Please design the trim that closes the top of a small drone's nose, above its two lamps. It should shine like polished metal, so the owner sees which end is the front.

Datum: centre of the nose's front edge on the seam with the lower shell; y runs rearward, z up.

- Lower shell: flat seam at z = 0, half width 25.6 mm at the front and 27.3 mm at y = 18.5. Two cups at x = ±9, y = 5.5, bore 3.85, floor at z = -5. Each floor is 1.2 thick with a 1.9 hole, reached from below.
- Top shell: its front edge is an arc of radius 53.4 about (0, 64.5). Its crown there is about 3.4 above the seam.
- Lamp rims: 8.6 across, centred at x = ±19.7, z = -3.8, ahead of y = 0. Keep clear of them.
- Propeller blades pass overhead, so stay below z = 5.

Dry outdoor use. 100,000 a year.

The band is a shallow cap, open underneath, so a plain two-plate mould makes it. I choose ABS because it takes chrome plating, here 20 µm, which gives the metallic look. I have the bosses masked from it with stop-off lacquer, since thread-forming screws would crack the metal in their holes and could split them. The wall is 1.2 mm.

Its rear edge follows an arc of radius 53.5, which leaves 0.08 mm to the top shell after plating, with the band centred in its cups. A faceted brow over each lamp rises to 3.3 mm above the seam, well under the blades.

The front wall stands at y = 0.4, and the brows a little further back, to clear the lamp rims. These reach 0.5 mm above the seam with their backs at y = 0, so a front wall at y = 0 would lie right against them, and the plating alone would make them overlap by 0.02 mm. The play in the cups alone would let the band turn until its front is 0.3 mm further forward at the rims, and with the plating that still leaves 0.08 mm.

Two bosses, 3.6 mm across at the foot, go down into the cups with 0.25 mm of play and locate the band. They stand on the cup floors while the rim stays 0.15 mm above the seam, so that the screws load the bosses and not the visible edge. A gap of 0.02 mm would be too little: the rim's plating would fill it, and moulding can shift the boss length and the cup depth by about 0.05 mm each. Of the 0.15 mm, all three together still leave 0.03 mm. A 1.7 x 5 mm thread-forming screw from below passes the 1.2 mm floor and has 3.8 mm left in the boss.

The bosses' 1.1 mm walls are thick for a 1.2 mm roof, where 60% is usual, so with plain roots sink marks would be likely to show in the chrome above them. Each root therefore has a groove round it in the roof's underside, 1 mm wide and 0.4 mm deep, and a pilot hole 6.5 mm deep, which leaves 0.9 mm of roof above it. The thickest spot at the root is then about 1.4 mm. A plain root with a 6 mm hole would have 1.7 mm there, and a rib of the usual 60% has 1.3 mm, so the sink should be close to that of such a rib.

The part in CadQuery (millimetres):

```python
"""Nose band. The brief's datum lies at (0, -86.5, 57) here, and the axes run the same way."""

import math
import cadquery as cq

WALL = 1.2
RIB_DRAFT = math.tan(math.radians(0.7))
FINE, SMALL, LARGE = 1.4, 1.7, 2.2  # thread-forming screws
PILOT = {FINE: 1.1, SMALL: 1.35, LARGE: 1.75}
FRONT_SEAM_Z = 57
NOSE_Y, TAIL_Y = -86.5, 51.7
SIDE_LEAN = math.tan(math.radians(2.5))
LAMP_GAP = 0.4  # from the backs of the lamp rims to the band's front wall
NOSE_PLAN = [(25.6, NOSE_Y + LAMP_GAP, 2.5), (27.3, -68, 30), (29.6, -57, 14)]
CANOPY_PLAN = [*NOSE_PLAN, (29.8, -34, 5), (16.1, -12.5, 8), (16.1, 12, 60)]
CROWN = [(-92, 58.3, 0.4), (-76, 60.3, 2), (-57, 62.9, 4.3), (-34, 64.8, 6), (-8, 65.4, 8.5), (22, 64.4, 10), (56, 61.4, 10.5)]  # y, height, drop at the side
CROWN_HALF, CANOPY_EDGE_R = 32, 2
BAND_SEAM_Y, BAND_SEAM_R, BAND_LIFT = -75.5, 53.5, 0.15  # the lift keeps the rim off the lower shell
SINK_GROOVE = 0.4  # depth of the groove round each boss's root
BAND_SCREWS = [(-9, -81), (9, -81)]
BAND_FOOT_Z = 52


def outline(corners, inset=0.0):
    """A closed wire through corners (x, y) or (x, y, radius), anticlockwise, moved in by inset."""
    spots, runs = [cq.Vector(*c[:2]) for c in corners], []
    for k, corner in enumerate(corners):
        a, b = (spots[k] - spots[k - 1]).normalized(), (spots[(k + 1) % len(spots)] - spots[k]).normalized()
        turn = math.atan2(a.cross(b).z, a.dot(b))
        tip = spots[k] + cq.Vector(-a.y - b.y, a.x + b.x) * (inset / (1 + a.dot(b)))
        if len(corner) < 3:
            runs.append([tip])
            continue
        radius = max(corner[2] - inset * math.copysign(1, turn), 0.2)
        leg = radius * math.tan(abs(turn) / 2)
        runs.append([tip - a * leg, tip + (b - a).normalized() * (radius * (1 / math.cos(turn / 2) - 1)), tip + b * leg])
    edges = []
    for run, following in zip(runs, runs[1:] + runs[:1]):
        if len(run) == 3:
            edges.append(cq.Edge.makeThreePointArc(*run))
        edges.append(cq.Edge.makeLine(run[-1], following[0]))
    return cq.Wire.assembleEdges(edges)


def paired(half):
    """The corners of a whole outline from those of its +x half."""
    return [*half, *((-c[0], *c[1:]) for c in reversed(half))]


def stack(*levels):
    """A solid through levels (z, inset, corners)."""
    wires = [outline(corners, inset).moved(cq.Location((0, 0, z))) for z, inset, corners in levels]
    return cq.Workplane(obj=cq.Solid.makeLoft(wires, True))


def peg(x, y, d, tip, root):
    """A drafted boss, d across at the height tip."""
    height = abs(root - tip)
    return cq.Workplane(obj=cq.Solid.makeCone(d / 2, d / 2 + RIB_DRAFT * height, height, cq.Vector(x, y, tip), cq.Vector(0, 0, root - tip)))


def pilot(x, y, screw, mouth, floor):
    """A pilot hole for a thread-forming screw, with a lead-in at its mouth."""
    way, r = math.copysign(1, floor - mouth), PILOT[screw] / 2
    side = [(0, mouth - way * 0.5), (r + 0.2, mouth - way * 0.5), (r + 0.2, mouth), (r + 0.025, mouth + way * 0.3), (r + 0.025 - RIB_DRAFT * abs(floor - mouth), floor), (0, floor)]
    return cq.Workplane("XZ", origin=(x, y, 0)).polyline(side).close().revolve(360, (0, 0, 0), (0, 1, 0))


def arch(y, half, top, drop, base):
    """A section across y with a flat base and an arched top."""
    return (
        cq.Workplane("XZ", origin=(0, y, 0))
        .moveTo(-half, top - drop)
        .threePointArc((0, top), (half, top - drop))
        .lineTo(half, base)
        .lineTo(-half, base)
        .close()
        .val()
    )


def crown(wall=0.0):
    return cq.Workplane(obj=cq.Solid.makeLoft([arch(y, CROWN_HALF, top - wall, drop, 20) for y, top, drop in CROWN]))


def canopy_walls(wall):
    def level(z, tail_y):
        lean = (z - FRONT_SEAM_Z) * SIDE_LEAN
        return z, wall + lean, paired([*CANOPY_PLAN, (14.7, tail_y + lean, 3.2)])
    return stack(level(28 - wall, TAIL_Y + 0.15), level(50, TAIL_Y - 0.8), level(68, 45.5))


def canopy(wall=0.0):
    """The drone's crowned back at full length. The band is cut from its front end."""
    return canopy_walls(wall).intersect(crown(wall)).faces(">Z").edges().fillet(CANOPY_EDGE_R - wall)


def band_zone():
    """All that lies above the lower shell and ahead of the curved seam between the top shell and the nose band."""
    floor = FRONT_SEAM_Z + BAND_LIFT
    behind = cq.Workplane("XY", origin=(0, BAND_SEAM_Y + BAND_SEAM_R, 40)).circle(BAND_SEAM_R).extrude(35)
    return (
        cq.Workplane("XY", origin=(0, -80, floor))
        .box(80, 40, 70 - floor, centered=(True, True, False))
        .cut(behind)
    )


def band_body(wall=0.0):
    """The front of the canopy, with a faceted brow over each lamp."""
    brow = stack(
        (56 - wall, wall, [(12.8, -86.25), (25, -86.25), (26.7, -62), (16.5, -62)]),
        (58.4 - wall / 2, wall, [(14.4, -86.1), (24.3, -86.1), (26, -62), (18, -62)]),
        (60.3 - wall, wall * 0.6, [(17, -85.7), (22.4, -85.7), (24, -62), (20, -62)]),
    ).translate((0, LAMP_GAP, 0))
    return canopy(wall).union(brow).union(brow.mirror("YZ"))


band = band_body().intersect(band_zone()).cut(band_body(WALL))

# the bosses fill the middle, and a groove is left round each
groove_roof = crown(WALL - SINK_GROOVE)
for x, y in BAND_SCREWS:
    band = band.cut(peg(x, y, 5.8, 60, FRONT_SEAM_Z).intersect(groove_roof))
    band = band.union(peg(x, y, 3.6, BAND_FOOT_Z, 59.1))  # masked from the plating
    band = band.cut(pilot(x, y, SMALL, BAND_FOOT_Z, 58.5))

result = band
```
